A rail-mounted fuse holder for 10 × 38 mm links needs a lower contact that takes 10 A from the link's cap to a wire clamp and grips the cap by its own spring force. The datum is the link's lower end, on its axis. The cap, 10.3 mm in diameter and 10 mm long, swings in almost endwise from above, about an axis 16 mm in front and 4.5 mm up; the carrier's sleeve begins 10.5 mm up. The clamp's M4 screw stands 10 mm down. Its cage is 8 mm long with a window 6 mm wide, and it draws the wire against the contact's rear face, 10 mm behind the axis. Two plastic half shells, 14.9 mm apart inside, close from the sides and leave a pocket 11.1 mm wide from 2.05 to 4.55 mm down. The air reaches about 59 °C. We need 58,000 a year.

This part is conductor and spring in one, so it is stamped from 0.8 mm phosphor bronze. Its two jaws stand 9.7 mm apart, and the 10.3 mm cap spreads each by 0.3 mm. Taken as stiffly held cantilevers 9.6 mm high, they see at most 3 × 110,000 × 0.8 × 0.3 / (2 × 9.6²) = 430 MPa. Hard bronze strip springs back from that; copper would stay bent.

The cap arrives endwise, so the jaws are flat, and an ear on each upper edge flares out by 25° to lead it in. The ears end short of the carrier's sleeve. The 5.6 mm tail fits the cage's window and carries 10 / (5.6 × 0.8) = 2.2 A/mm². A cross tab, 11 × 2.5 mm, fills the shells' pocket, so the link's push can't shift the contact. Silver plating keeps the sliding joint's resistance low. At 58,000 a year a progressive die pays.

The part in build123d (millimetres):

```python
"""Lower contact. The cap comes in endwise, so the jaws are flat, and each has a flared ear on its upper edge.

y runs up and z to the front; the link's lower end, on its axis, is at (0, -24, 35).
"""

import cmath
import math
from build123d import *

RIB = 1.2
PLAY = 0.25
FUSE_D = 10.3
FUSE_Y = -5
FUSE_Z = 35
CONTACT_T, CONTACT_W, CONTACT_Z, JAW_L, JAW_GRIP, JAW_OFF = 0.8, 5.6, 25, 6, 0.3, 15.5
JAW_FLARE = 25
CONTACT_TAB, JAW_EAR, JAW_BEND = (11, 2.5), (2.2, 6), 2.5 * CONTACT_T
CAGE = (10, 8, 14)
CLAMP_Y = 34


def bent(points, t, plane=Plane.XY, radius=None):
    """The section of a sheet of thickness t that is bent along a middle line."""
    with BuildSketch(plane) as section:
        with BuildLine():
            FilletPolyline(*points, radius=radius or 1.5 * t)
        trace(line_width=t)
    return section.sketch


def flipped(points):
    """The mirror image of a line of points."""
    return [(-x, y) for x, y in reversed(points)]


def both_sides(points):
    """A line of points on the right, carried on by its mirror image."""
    return [*points, *flipped(points)]


def span(x0, x1, y0, y1):
    """The corners of a rectangle between two pairs of limits."""
    (x0, x1), (y0, y1) = sorted((x0, x1)), sorted((y0, y1))
    return [(x0, y0), (x1, y0), (x1, y1), (x0, y1)]


def turned(point, angle, about=(0, 0)):
    """A point (x, y), given from a pivot, after a turn about that pivot."""
    place = complex(*about) + complex(*point) * cmath.rect(1, math.radians(angle))
    return place.real, place.imag


def fuse_contact(way, jaw, radii):
    """Two jaws along the line jaw, drawn JAW_GRIP into the cap, and a tail into the cage at way * CLAMP_Y."""
    y = FUSE_Y + way * JAW_OFF
    with BuildPart() as contact:
        extrude(bent(both_sides(jaw), CONTACT_T, Plane.XZ.offset(-y), radius=radii + radii[::-1]), JAW_L / 2, both=True)
        with BuildSketch(Plane.XY.offset(CONTACT_Z)):
            Polygon(*span(-CONTACT_W / 2, CONTACT_W / 2, y, way * (CLAMP_Y + CAGE[1] / 2)), align=None)
            with Locations((0, way * (CLAMP_Y - CAGE[1] / 2 - PLAY - RIB - CONTACT_TAB[1] / 2))):  # lies between two ribs of each shell
                Rectangle(*CONTACT_TAB)
        extrude(amount=CONTACT_T)
    return contact.part


x, edge, (long, wide) = (FUSE_D + CONTACT_T) / 2 - JAW_GRIP, FUSE_Y - JAW_OFF + JAW_L / 2, JAW_EAR
ear = [(x, edge - 1), (x, edge + 1), turned((0, long), -JAW_FLARE, (x, edge + 1))]
with BuildPart() as contact:
    add(fuse_contact(-1, [(x, FUSE_Z + wide / 2), (x, CONTACT_Z + CONTACT_T / 2)], [JAW_BEND]))
    for line in (ear, flipped(ear)):
        extrude(bent(line, CONTACT_T, Plane.XY.offset(FUSE_Z), radius=JAW_BEND), wide / 2, both=True)

result = contact.part
```
